A mower's blade motor hangs in a round cup that moves up and down through an opening in the housing. The gap between them must stay watertight.
- Cup: 84 mm across at its foot, up to 87 mm higher up. Opening: 119 mm across, coaxial.
- Upper seat: a flat ring from 120 to 128 mm diameter, under a clamp that leaves 1.6 mm.
- Lower seat: the underside of the cup, against a plate 2.5 mm below it. Four posts of 7.4 mm pass through on a 72 mm circle; the middle stays open to 54 mm.
- From the cup's underside to the upper seat: 86 mm at the lowest cut, 36 mm at the highest, 21 mm when the ground pushes the cup up.
- Only the cutter's weight, 12 N, pulls it down, so the part must yield to well under that.
- Sun, grass sap, hosing, -20 to 50 °C; 30,000 a year.

The length changes fourfold, from 21 to 86 mm, and only 12 N are there to stretch it. That calls for folds that bend, in a rubber that stands weather and cold: EPDM, pressed over a core from which it is stripped.

Six folds run between 89 and 111 mm inside diameter, with a wall of about 1 mm. Each of the eleven slopes is 12 mm long, so at 86 mm they are still far from straight. At 21 mm they have about 1.5 mm each and don't yet lie solid. I estimate 5 N at the lowest cut, to be tested in frost. Outside, the folds reach 115.6 mm, clear of the opening.

Each end is a flat flange with a raised bead. The clamped gaps squeeze flange and bead together by about a fifth, so the seal doesn't depend on pressing the whole flange. Four holes of 7.6 mm let the posts through.

The part in CadQuery (millimetres):

```python
"""Bellows. Soft enough to stretch under the cutter's weight. Each flange and its bead are together squeezed by about a fifth.

z = 0 lies 34 mm below the cup's underside, and z points up. Drawn as moulded, with 61 mm from the cup's underside to the upper seat.
"""

import cadquery as cq

CUT_HEIGHT = 55
TURRET_R = 60
TURRET_Z = 150
BELLOWS_T = 1.6
CUP_R = 42
CUP_Z = 34
SHIELD_SCREW_R = 36
SHIELD_Z = 31.5
BELLOWS_TOP, BELLOWS_FOLDS = TURRET_Z - CUT_HEIGHT, 6


def bellows_folds():
    """The inside of the folds, from the bottom up."""
    step = (BELLOWS_TOP - 2 - CUP_Z - 3) / (2 * BELLOWS_FOLDS - 1)
    return [(CUP_R + (13.5 if k % 2 else 2.5), CUP_Z + 3 + k * step) for k in range(2 * BELLOWS_FOLDS)]


def bead(r, z, high):
    return [(r + 0.9, z), (r + 0.6, z + high), (r - 0.6, z + high), (r - 0.9, z)]


folds, top, foot = bellows_folds(), BELLOWS_TOP + BELLOWS_T - 0.3, CUP_Z - 0.3
outside = [(r + 2.3, z) for r, z in folds]
profile = [
    (27, SHIELD_Z),
    (outside[0][0], SHIELD_Z),
    *outside,
    (outside[-1][0], BELLOWS_TOP),
    (TURRET_R + 4, BELLOWS_TOP),
    (TURRET_R + 4, top),
    *bead(TURRET_R + 1.7, top, 0.75),
    (folds[-1][0], top),
    *folds[::-1],
    (folds[0][0], foot),
    *bead(CUP_R - 1.1, foot, 0.9),
    (27, foot),
]
shield_holes = (
    cq.Workplane("XY", origin=(0, 0, SHIELD_Z))
    .polarArray(SHIELD_SCREW_R, 45, 360, 4)
    .circle(7.6 / 2)
    .extrude(CUP_Z + 1 - SHIELD_Z)
)
bellows = (
    cq.Workplane("XZ")
    .polyline(profile)
    .close()
    .revolve(360, (0, 0, 0), (0, 1, 0))
    .cut(shield_holes)
)

result = bellows
```
